A milling robot's carriage runs on two profile rails, carried by welded track beds that repeat every 2,990.8 mm. This part seats a rail, and on one side of the track also the drive's rack, on the bed's beam. One design serves both sides.

Datum: the beam's centre line and the bed's mid-length.
- Beam: 150 mm wide, its top edges rounded to 12 mm.
- Rail: 45 mm wide, centred at x = +20. M12 screws start 25.4 mm either side of a rail joint at y = −262.5, then follow every 105 mm.
- Racks: two per bed, centred at y = ±747.7, backs at x = −47, teeth facing −x. M10 screws at x = −59, at ±130, ±390 and ±650 mm from each rack's centre.
- Rail and rack must lie straight and parallel over the whole bed.
- Loads: 20 kN down or 10 kN up at one block; 9.1 kN along the rack.
- Needed: 150 a year.

Rail and rack have to stay parallel, so one piece locates both. A rib 44.5 mm wide and 5 mm high stands between them: the rail lies against one side, the rack's back against the other. The pinion pushes the rack toward the rib, so the screws don't carry that force alone.

S235 flat bar welds well to the beam. It is sawn 1 mm shorter than the bed pitch, which leaves a gap at each joint. At 140 mm wide it ends over the beam's rounded edges, which leave a groove for the weld.

The seats are milled only after welding and stress relief, because the heat would bend a finished strip. They end up 20 mm thick, enough for 1.6 diameters of M12 thread. The 29 rail holes and 12 rack holes are threaded over that full thickness. On the side without a rack those threads stay empty, which costs less than a second design.

The part in build123d (millimetres):

```python
"""Rail strip."""

import math
from dataclasses import dataclass
from build123d import *

X, Y, Z = Vector(1, 0, 0), Vector(0, 1, 0), Vector(0, 0, 1)
CUT = Mode.SUBTRACT
PITCH = {3: 0.5, 4: 0.7, 5: 0.8, 6: 1, 8: 1.25, 10: 1.5, 12: 1.75, 16: 2, 20: 2.5, 24: 3}
TAP_DRILL = {3: 2.5, 4: 3.3, 5: 4.2, 6: 5, 8: 6.8, 10: 8.5, 12: 10.2, 16: 14, 20: 17.5, 24: 21}
DRILL_POINT = 0.3
LEAD_SLOPE = math.tan(math.radians(30))


def facing(way, x=0, y=0, z=0, across=None):
    """The plane through a point that looks along way."""
    return Plane((x, y, z), x_dir=across or (Y if abs(way.X) > 0.9 else X), z_dir=way)


@dataclass
class Holes:
    """Like holes in a face that looks out of the metal. kind: through, blind, flat, pocket, bore, ream, pin (reamed to the drill's point), tap, dowel (reamed through) or nut (tapped through). fine: the pitch of a fine thread."""
    face: Plane
    spots: list
    d: float
    depth: float
    kind: str = "through"
    fine: float = 0
    lead: float = 0

    @property
    def pitch(self):
        return self.fine or PITCH.get(self.d, 0)

    @property
    def core(self):
        return self.d - self.fine if self.fine else TAP_DRILL.get(self.d)

    def places(self, frame=Location(), lift=0):
        return [frame * self.face.location * Pos(u, v, lift) for u, v in self.spots]


RACK_MODULE = 4
RACK_BACK = 557
RACK_TEETH = 119
BED_LENGTH = 2 * RACK_TEETH * math.pi * RACK_MODULE  # two racks, so that their pitch runs on from bed to bed
JOINT_GAP = 0.5
BED_HALF = BED_LENGTH / 2 - JOINT_GAP
BEAM_X = 510
RAIL_X = 490
RAIL_W = 45
RAIL_PITCH, RAIL_HOLES = 105, 29  # as the catalogue drills size 45
RAIL_JOINT = -2.5 * RAIL_PITCH  # from the middle of a bed: the rails butt there, and bridge the joints of the beds
RAIL_HOLE_YS = sorted((RAIL_JOINT + RAIL_PITCH * (k - RAIL_HOLES // 2)) % BED_LENGTH - BED_LENGTH / 2 for k in range(RAIL_HOLES))  # the one odd step lies between two rails
RACK_HOLE_YS = [260 * (k - 2.5) for k in range(6)]
STRIP_W, STRIP_T, SHOULDER_H = 140, 20, 5
STRIP_RIB = (BEAM_X - RACK_BACK, BEAM_X - RAIL_X - RAIL_W / 2)  # left standing as the welded bed is milled: rack and rail lie against its sides
STRIP_HOLES = {"rail": Holes(facing(Z, z=STRIP_T), [(BEAM_X - RAIL_X, y) for y in RAIL_HOLE_YS], 12, STRIP_T, "nut"),
               "rack": Holes(facing(Z, z=STRIP_T), [(BEAM_X - RACK_BACK - 12, y + s * BED_LENGTH / 4) for s in (-1, 1) for y in RACK_HOLE_YS], 10, STRIP_T, "nut")}


def block(x0, x1, y0, y1, z0, z1, mode=Mode.ADD):
    with Locations(((x0 + x1) / 2, (y0 + y1) / 2, (z0 + z1) / 2)):
        Box(abs(x1 - x0), abs(y1 - y0), abs(z1 - z0), mode=mode)


def hole_profile(h):
    r = h.d / 2
    if h.kind in ("through", "dowel", "nut", "flat", "pocket", "bore"):
        return [(0, 0), *dict.fromkeys([(r + h.lead * LEAD_SLOPE, 0), (r, -h.lead)]), (r, -h.depth), (0, -h.depth)]
    d, end = {"tap": (h.core, h.depth + 2 * h.pitch), "ream": (h.d - 0.4, h.depth + 1), "blind": (h.d, h.depth), "pin": (h.d, h.depth)}[h.kind]
    return [(0, 0), (r, 0), *dict.fromkeys([(r, -h.depth), (d / 2, -h.depth), (d / 2, -end)]), (0, -end - DRILL_POINT * d)]


def drill(*patterns):
    tools = []
    for holes in patterns:
        bit = Solid.revolve(Face(Wire.make_polygon([(r, 0, z) for r, z in hole_profile(holes)])), 360, Axis.Z)
        tools += [bit.moved(place) for place in holes.places()]
    add(tools, mode=CUT)


with BuildPart() as piece:
    block(-STRIP_W / 2, STRIP_W / 2, -BED_HALF, BED_HALF, 0, STRIP_T)
    block(*STRIP_RIB, -BED_HALF, BED_HALF, STRIP_T, STRIP_T + SHOULDER_H)
    drill(*STRIP_HOLES.values())

result = piece.part
```
